A folded rotor arm should stay where it is put while a multicopter is carried. Disc springs at the hinge give the friction, and this part brings their force to the right place.

Heights are from the middle of the hinge, mm:
- the moving leaf lies between two fixed ears, its top at 6; it must be pressed onto the lower ear;
- the upper ear runs from 6.2 to 15 and has an 8 mm reamed hole; it must not be squeezed;
- a 6 mm hinge pin passes through everything;
- two nested disc springs, 12.5 outside and 6.2 inside, stand with their underside at 16.3 and press down with 1,200 N;
- the joint is wet with spray and rinse water;
- 800 a year.

Springs laid straight on the upper ear would bend it and never reach the leaf. So the force goes through the ear's hole, in a flanged sleeve.

Its body is 7.97 mm across and slides freely in the 8 mm hole. It is 9.3 mm long from the leaf to the flange, so the flange floats 0.3 mm above the ear and all the force lands on the leaf. The flange is 13 mm across, just wider than the springs, and 2 mm thick, which brings its top to 17.3 mm. The springs bear near its rim, 2.27 mm out from the body, and load it in bending. 1,200 N over the root's 25 mm circumference makes 108 N mm per millimetre, which is 163 MPa in the 2 mm flange; 303 stainless yields at about 240 MPa. A 1 mm flange would see 650 MPa, bend for good and perhaps sink onto the ear.

The second millimetre lies on top, so I ask the hinge's designer to set springs and pin 1 mm higher than the brief has them, the springs' underside at 17.3 mm instead of 16.3 mm. Both stay the same parts: the pin's end then stands 0.7 mm out of its nut instead of 1.7 mm, so the nut still has its full thread. Whether the flange keeps clear of the ear is to be tested.

The narrowest ring is the chamfered foot, 7.4 over 6 mm, with 14.7 mm². 1,200 N gives 82 MPa there, modest for stainless steel and for the leaf beneath.

I choose 303 stainless: it resists the rinse water and turns cleanly. Bore, body and flange come off the bar in one chucking, so they share one axis.

The part in build123d (millimetres):

```python
"""Fold bush. Its foot is at z = 0, which is height 6 in the brief; the flange is on top."""

from build123d import *

FOLD_PIN_D = 6
BUSH_D, BUSH_L, BUSH_FLANGE = 8, 9.3, (13, 2)  # it presses the leaf on the lower ear


def half_section(points, axis=Axis.Z):
    """The face to revolve: points are (place along the axis, diameter)."""
    return Face(Wire.make_polygon([(d / 2, 0, s) if axis == Axis.Z else (s, d / 2, 0) if axis == Axis.X else (d / 2, s, 0) for s, d in points]))


BUSH_OUTLINE = [(0, BUSH_D - 0.6), (0.3, BUSH_D - 0.03), (BUSH_L, BUSH_D - 0.03), (BUSH_L, BUSH_FLANGE[0]), (BUSH_L + BUSH_FLANGE[1], BUSH_FLANGE[0])]

with BuildPart() as bush:
    revolve(half_section([(0, FOLD_PIN_D), *BUSH_OUTLINE, (BUSH_OUTLINE[-1][0], FOLD_PIN_D)]), Axis.Z)

result = bush.part
```
